Two push buttons for 22 mm holes sit in, and a 40 mm speaker behind, a thin plastic tray at a carrier's front right corner, and this bracket stands behind the tray and takes the push of a hand, say 100 N. With widths from the panel's middle, heights from the floor and depths back from the tray's rear face, the buttons are 36 mm inward and 4 mm outward and the speaker 58 mm outward, all 105 mm high, the outer skin's screw bosses are 99 mm outward at 82 and 128 mm and 88 mm inward at 118 mm, and two bosses 64 mm high have M5 threads 14 mm inward and 37 mm outward, 24 mm back. The panel slides in past a nose mask whose edge runs from 97 mm inward at 120 mm height to 88 mm inward at 137 mm and lies overhead at 144 mm; 800 are needed a year.

A push on a button bends the sheet where it turns into its foot: 100 N × 41 mm = 4.1 N·m. Over a 76 mm wide foot, 3 mm S235 sees 36 MPa, far below its yield at 235 MPa. The upright and the 24 mm of foot before the screws give by about 0.06 + 0.11 = 0.17 mm at the button. The inner button is 48 mm from the foot's middle, so its push also twists the sheet, by 4.8 N·m: this adds about 21 MPa of shear and another 0.17 mm. So the buttons feel firm. The piece is laser cut, bent once and zinc plated.

The face lies flat on the tray's back. The buttons pass through both by 22.3 mm holes, and their nuts clamp tray and bracket together, so the thin tray carries nothing. The speaker's rim is glued behind a 33 mm hole.

The face is 203 mm wide, to reach the skin's three bosses, and has 4 mm holes for their tapping screws. It ends at 137 mm, under the mask, and its inner top corner is cut off to pass the mask's edge. The foot runs back 35 mm over the two cast bosses, where its screws can be reached from above.

CAD program (FreeCAD, mm):

```python
"""Right panel bracket.

In the finished part x runs inward from the panel's middle, y up from the floor and z out toward the hand; the tray's rear face is at z = 533.
It is drawn with x outward, and mirrored at the end.
"""

import math
import FreeCAD as App
import Part
from FreeCAD import Vector

TRAY_R, TRAY_WALL, BUTTON_Z, BUTTON_HOLE = 535, 2, 105, 22.3
RESET_U, RELEASE_U, SPEAKER_U = -36, 4, 58
CHEEK_SCREWS = [(99, 82), (99, 128), (-88, 118)]
BRACKET_T = 3
BEND_R = 3  # inside
BEND = BEND_R + BRACKET_T  # outside
PANEL_FOOT_Z, PANEL_TOP, PANEL_FOOT_U, PANEL_FOOT_R = 64, 137, (-26, 50), 498
PANEL_SCREWS = [(-14, 509), (37, 509)]
CLEAR = {3: 3.4, 4: 4.5, 5: 5.5, 6: 6.6, 8: 9, 10: 11, 12: 13.5}

PANEL_BRACKET_U, PANEL_BRACKET_R = (-96, 107), TRAY_R - TRAY_WALL
PANEL_BACK_R = PANEL_BRACKET_R - BRACKET_T


def right_holes():
    """The holes through the face: diameter, x and y."""
    return [(BUTTON_HOLE, RESET_U, BUTTON_Z), (BUTTON_HOLE, RELEASE_U, BUTTON_Z), (33, SPEAKER_U, BUTTON_Z)]


def panel_bracket_face():
    (u0, u1), low = PANEL_BRACKET_U, PANEL_FOOT_Z + 10
    points = [(u0, low), (u1, low), (u1, PANEL_TOP), (u0 + 11, PANEL_TOP), (u0, PANEL_TOP - 17)]  # the cut corner passes the nose mask
    wire = Part.makePolygon([Vector(x, y, PANEL_BACK_R) for x, y in points + points[:1]])
    plate = Part.Face(wire).extrude(Vector(0, 0, BRACKET_T))
    corners = [e for e in plate.Edges if e.BoundBox.ZLength > BRACKET_T / 2]
    return plate.makeFillet(4, corners)


def panel_foot():
    """The bent foot, drawn edge on in y and z and carried along x."""
    def at(y, z):
        return Vector(PANEL_FOOT_U[0], y, z)

    low = PANEL_FOOT_Z + 10
    y, z = PANEL_FOOT_Z + BEND, PANEL_BRACKET_R - BEND  # the bend's centre
    s = math.sqrt(0.5)
    edges = [
        Part.LineSegment(at(low, PANEL_BRACKET_R), at(y, PANEL_BRACKET_R)).toShape(),
        Part.Arc(at(y, PANEL_BRACKET_R), at(y - BEND * s, z + BEND * s), at(PANEL_FOOT_Z, z)).toShape(),
        Part.LineSegment(at(PANEL_FOOT_Z, z), at(PANEL_FOOT_Z, PANEL_FOOT_R)).toShape(),
        Part.LineSegment(at(PANEL_FOOT_Z, PANEL_FOOT_R), at(PANEL_FOOT_Z + BRACKET_T, PANEL_FOOT_R)).toShape(),
        Part.LineSegment(at(PANEL_FOOT_Z + BRACKET_T, PANEL_FOOT_R), at(PANEL_FOOT_Z + BRACKET_T, z)).toShape(),
        Part.Arc(at(PANEL_FOOT_Z + BRACKET_T, z), at(y - BEND_R * s, z + BEND_R * s), at(y, PANEL_BACK_R)).toShape(),
        Part.LineSegment(at(y, PANEL_BACK_R), at(low, PANEL_BACK_R)).toShape(),
        Part.LineSegment(at(low, PANEL_BACK_R), at(low, PANEL_BRACKET_R)).toShape(),
    ]
    return Part.Face(Part.Wire(edges)).extrude(Vector(PANEL_FOOT_U[1] - PANEL_FOOT_U[0], 0, 0))


def panel_bracket(holes):
    bracket = panel_bracket_face().fuse(panel_foot()).removeSplitter()
    drills = [
        Part.makeCylinder(d / 2, BRACKET_T + 2, Vector(x, y, PANEL_BACK_R - 1))
        for d, x, y in holes + [(4, x, y) for x, y in CHEEK_SCREWS]
    ]
    drills += [
        Part.makeCylinder(CLEAR[5] / 2, BRACKET_T + 2, Vector(x, PANEL_FOOT_Z - 1, z), Vector(0, 1, 0))
        for x, z in PANEL_SCREWS
    ]
    return bracket.cut(drills)


shape = panel_bracket(right_holes())

result = shape.mirror(Vector(0, 0, 0), Vector(1, 0, 0))
Part.show(result)
```
